Inside an electric cylinder, this piece holds the driven end of a ball screw between the belt case and the housing. 72 a year. Datum: the screw's axis and the case's face.

- Bearings: two of 25 × 62 × 15 mm, side by side, put in from the case's side. They pass 14.6 kN either way in work, and about 39 kN when the leg hits a bumper at full speed, as the drive's own inertia then acts through the screw.
- They are retained by a threaded ring, M64 × 1.5, with 7 mm of thread and a 52 mm bore.
- The case has a 76 mm bore, 9 mm deep. The housing is 95 mm square with an 83 mm seat, 6.5 mm deep.
- Four M8 screws on a 72 mm square run from the case through to the housing.
- The screw is 32 mm thick beyond the bearings.
- A bumper ring, 58 mm outside and 36 mm inside, stands on the housing's side and can press with 50 kN in a crash.
- The housing's air must get in and out, free of dust.
- The leg leaves at most 45 mm between case and housing.

Screw and case must share one axis, so the bearing seat, the ring's thread and the case spigot are turned in one chucking from aluminium. The outside is then milled to the housing's 95 mm square.

When the leg is pushed, the bearings press on the ring. Its thread sees 14,600/(π × 64 × 7/2) = 21 MPa. In a crash at full extension it sees 39,000/(π × 64 × 7/2) = 55 MPa, still well below the roughly 140 MPa at which the aluminium yields in shear. When the leg is pulled, they press on the floor of the seat. In a crash on this block's bumper they do so too, against the bumper's push. The block is 37 mm high between its neighbours, with spigots of 8 and 5 mm that enter them with 0.04 mm of play.

The bumper sits in a recess 2 mm deep. Under it the floor is 7 mm thick where the bearing's outer race rests, and 5 mm further in. A 50 kN crash bends it to roughly 220 MPa if the bearing gives no support, close to the alloy's yield. I accept that for a rare event.

A side port takes an M10 × 1 breather and leads to the housing through a 6 mm hole. Corner windows lay the tie screws open.

CAD program (build123d, mm):

```python
"""Bearing block."""

from math import hypot
from build123d import *

EDGE = 0.5  # lead-in chamfer
PILOT_PLAY = 0.04  # off a turned spigot that enters a bored seat
METRIC = {3: (0.5, 2.5, 3.4, 6.5, 5.5, 2.5), 4: (0.7, 3.3, 4.5, 8, 7, 3), 5: (0.8, 4.2, 5.5, 10, 8.5, 4), 6: (1, 5, 6.6, 11, 10, 5), 8: (1.25, 6.8, 9, 14, 13, 6), 10: (1.5, 8.5, 11, 17, 16, 8), 12: (1.75, 10.2, 13.5, 20, 18, 10)}
PITCH, CORE, CLEAR, CBORE, HEAD, HEX = ({d: row[k] for d, row in METRIC.items()} for k in range(6))
TIE_SQUARE = 72
TIES = [(x * TIE_SQUARE / 2, y * TIE_SQUARE / 2) for x in (-1, 1) for y in (-1, 1)]
TUBE_W = 95
TUBE_R = 8
TUBE_SEAT = 83
TUBE_SPIGOT = TUBE_SEAT - PILOT_PLAY  # a close fit, so that the block and the housing share one axis
BLOCK_H, BLOCK_SPIGOT, BLOCK_SPIGOT_L, BLOCK_STEP = 37, 76, 8, 5
BLOCK_NOTCH, BLOCK_NOTCH_Z, BLOCK_NOTCH_H = 51, 21, 12
BREATHER_Z, BREATHER_D, BREATHER_TAP, BREATHER_DEEP, VENT_AT, VENT_D = 20, 10, 8, 12, 36, 6
THRUST_D = 62
THRUST_W = 15
THRUST_SHOULDER = 52
THRUST_Z = 3
RING_THREAD = 64
SCREW_D = 32
LOW_BUMPER = (58, 36, 42)
BUMPER_SEAT, BUMPER_SUNK = LOW_BUMPER[0] + 0.3, 2  # centres the bumper on the block
CAP_BLANK = 130  # round blank that takes in the corners of the square
BLOCK_FLOOR = THRUST_Z + 2 * THRUST_W
BLOCK_RELIEF = (RING_THREAD + 0.6, THRUST_Z - 2, THRUST_Z + 1)
BLOCK_TOP = BLOCK_H + BLOCK_STEP
BLOCK_TURNED = ([(BLOCK_SPIGOT - PILOT_PLAY, -BLOCK_SPIGOT_L, EDGE), (BLOCK_SPIGOT - PILOT_PLAY, 0), (CAP_BLANK, 0), (CAP_BLANK, BLOCK_H), (TUBE_SPIGOT, BLOCK_H), (TUBE_SPIGOT, BLOCK_TOP, EDGE)],
                [(RING_THREAD, -BLOCK_SPIGOT_L), (RING_THREAD, BLOCK_RELIEF[1]), BLOCK_RELIEF[:2], BLOCK_RELIEF[::2], (THRUST_D, BLOCK_RELIEF[2]), (THRUST_D, BLOCK_FLOOR), (THRUST_SHOULDER, BLOCK_FLOOR),
                 (THRUST_SHOULDER, BLOCK_FLOOR + 2), (SCREW_D + 2, BLOCK_FLOOR + 2), (SCREW_D + 2, BLOCK_TOP - BUMPER_SUNK), (BUMPER_SEAT, BLOCK_TOP - BUMPER_SUNK), (BUMPER_SEAT, BLOCK_TOP, EDGE)])
UP = (Align.CENTER, Align.CENTER, Align.MIN)


def contour(outside, inside):
    """The corners (radius, height) of a turned section, with its chamfers."""
    ring = [(p[0] / 2, p[1], p[2] if len(p) > 2 else 0) for p in [*outside, *inside[::-1]]]
    points = []
    for before, (r, z, bevel), after in zip([ring[-1], *ring], ring, [*ring[1:], ring[0]]):
        for a, b, _ in (before, after) if bevel else (before,):
            part = bevel / hypot(a - r, b - z)
            points.append((r + (a - r) * part, z + (b - z) * part))
    return points


def half_section(outside, inside):
    with BuildSketch(Plane.XZ) as section:
        Polygon(*contour(outside, inside), align=None)
    return section.sketch


BREATHER_AT = Pos(TUBE_W / 2, 0, BREATHER_Z) * Rot(0, 90, 0)

with BuildPart() as block:
    revolve(half_section(*BLOCK_TURNED), Axis.Z)
    with BuildSketch():
        RectangleRounded(TUBE_W, TUBE_W, TUBE_R)
    extrude(amount=2 * BLOCK_H, both=True, mode=Mode.INTERSECT)
    with Locations(*TIES):
        Hole(CLEAR[8] / 2)
    with Locations((0, 0, BLOCK_NOTCH_Z)), PolarLocations(BLOCK_NOTCH, 4, 45):  # windows on the tie screws
        Box(TUBE_W / 2, TUBE_W, BLOCK_NOTCH_H, align=(Align.MIN, Align.CENTER, Align.MIN), mode=Mode.SUBTRACT)
    with Locations(BREATHER_AT):
        CounterBoreHole((BREATHER_D - 1) / 2, BREATHER_D / 2, BREATHER_TAP, BREATHER_DEEP)
    with Locations((VENT_AT, 0, BREATHER_Z)):  # the housing breathes through here
        Cylinder(VENT_D / 2, BLOCK_H, align=UP, mode=Mode.SUBTRACT)

result = block.part
```
